- Holds the dead end of a toy crane's hoisting string at the tip of the jib.
- It hangs on a level bar, 7 mm wide and 2.5 mm thick, that spans 20 mm between two plates. The datum is the bar's centre.
- The jib's underside is 3 mm below that centre. The string's knot must hang clear below it, where the child can reach it.
- The string is 0.8 mm thick and is tied on by hand.
- In work it pulls down with 0.17 N. A stalled winch pulls with 9.1 N.
- There is no limit switch: if the hook block is wound up against this part, it should come off the bar rather than stall the winch.
- It may swing and slide on the bar.
- 30,000 a year, indoors.

Coming off when pushed up rules out a closed ring or a screw. An open hook, worn upside down over the bar, stays on by the string's pull and lifts off when the block pushes it. Whether it does so every time needs a test.

It is one laser-cut piece of 2.5 mm plywood. The bow has a middle radius of 7.5 mm and is 3.6 mm wide, so its inside, 11.4 mm across, drops easily over the 7 mm bar. The shank ends in a round eye 18 mm from the bow's centre, which puts the knot well below the jib. The eye is 12.5 mm across with a 4 mm hole, wide enough for small fingers to thread.

The bow's side is the weak section. At stall the bending is 9.1 x 7.5 / 5.4 = 12.6 MPa as for a straight beam. The tight curve raises it by 19% at the bow's inner edge, to 15 MPa. With 1 MPa of tension that makes 16 MPa: acceptable for a rare event.

CAD program (build123d, mm):

```python
"""Tip link, drawn with its eye up; it hangs with its eye down.

The origin is the bow's centre. The centre of the bar that it hangs on is at x = 0, y = -3.25.
"""

import math
from build123d import *

T = 2.5
HOOK_R, HOOK_W = 7.5, 3.6  # radius of the bow's middle line
HOOK_BEND_R = 5
LINK_DROP = 18
RING_D = 12.5
RING_HOLE = 4


def sin(degrees):
    return math.sin(math.radians(degrees))


def cos(degrees):
    return math.cos(math.radians(degrees))


def plywood(sketch):
    with BuildPart() as plate:
        extrude(sketch, T)
    return plate.part


def hook_bow(shank_end):
    """A hook about the centre of its bow, open toward -x, with its shank running up to shank_end."""
    lean = math.degrees(math.acos(HOOK_BEND_R / (HOOK_R + HOOK_BEND_R))) - 20
    run = (HOOK_R * cos(lean) - HOOK_BEND_R * (1 - cos(lean))) / sin(lean)
    leave = Vector(HOOK_R * cos(lean), HOOK_R * sin(lean))
    bend = leave + Vector(-sin(lean), cos(lean)) * run
    neck = Vector(0, bend.Y + HOOK_BEND_R * sin(lean))
    with BuildSketch(mode=Mode.PRIVATE) as s:
        with BuildLine():
            CenterArc((0, 0), HOOK_R, 180, 180 + lean)
            Line(leave, bend)
            TangentArc(bend, neck, tangent=bend - leave)
            Line(neck, (0, shank_end))
            offset(amount=HOOK_W / 2, side=Side.BOTH)
        make_face()
    return s.sketch


bow = hook_bow(LINK_DROP)
with BuildSketch() as s:
    add(bow)
    with Locations((0, LINK_DROP)):
        Circle(RING_D / 2)
        Circle(RING_HOLE / 2, mode=Mode.SUBTRACT)

result = plywood(s.sketch)
```
